An oil-filled gearbox has an inspection opening in its end wall, 86 x 112 mm with 12 mm corner radii, and this part seals the flat cover over it. Measured from the opening's centre, it lies in a recess 111 x 139 with 7 mm corners, and eight M5 screws pass at (±50, 0), (0, ±64) and (±50, ±64). The cover stops on a ledge that leaves 0.8 mm between it and the recess floor. Mineral gear oil splashes the joint and stands against its lower part; the case is vented. 600 are needed a year.

The gap is fixed at 0.8 mm, so thickness sets the squeeze. A stock 1 mm sheet is pressed by 20 per cent, however hard the screws are tightened. Nitrile rubber withstands mineral oil.

The outline is 110 x 138 with 7 mm corners, which leaves 0.5 mm all round for dropping it in. The inner edge follows the opening, so the sealing band is 12 mm wide along the long sides and 13 mm at the ends.

Holes of 5.5 mm clear the M5 screws. The narrowest web, outside a corner hole, is 1.4 mm, more than the sheet's thickness, so it survives cutting and handling. On the oil side of each hole at least 4.25 mm remains.

The shape is flat, so a laser cuts it from sheet and no die has to be paid for at 600 a year.

The part in FreeCAD (millimetres):

```python
"""Gasket."""

import FreeCAD as App
import Part
from FreeCAD import Vector

OPENING, OPENING_R = (86, 112), 12
LID_PITCH = (50, 64)
GASKET = (110, 138)
GASKET_R = 7
GASKET_T = 1
SCREW_HOLE = 5.5
LID_SCREWS = [(i * LID_PITCH[0], j * LID_PITCH[1]) for i in (-1, 0, 1) for j in (-1, 0, 1) if i or j]


def rounded_plate(width, height, radius):
    plate = Part.makeBox(width, height, GASKET_T, Vector(-width / 2, -height / 2, 0))
    corners = [e for e in plate.Edges if e.BoundBox.ZLength > GASKET_T / 2]
    return plate.makeFillet(radius, corners)


gasket = rounded_plate(*GASKET, GASKET_R)
gasket = gasket.cut(rounded_plate(*OPENING, OPENING_R))
for x, y in LID_SCREWS:
    gasket = gasket.cut(Part.makeCylinder(SCREW_HOLE / 2, GASKET_T + 2, Vector(x, y, -1)))

result = gasket
Part.show(result)
```
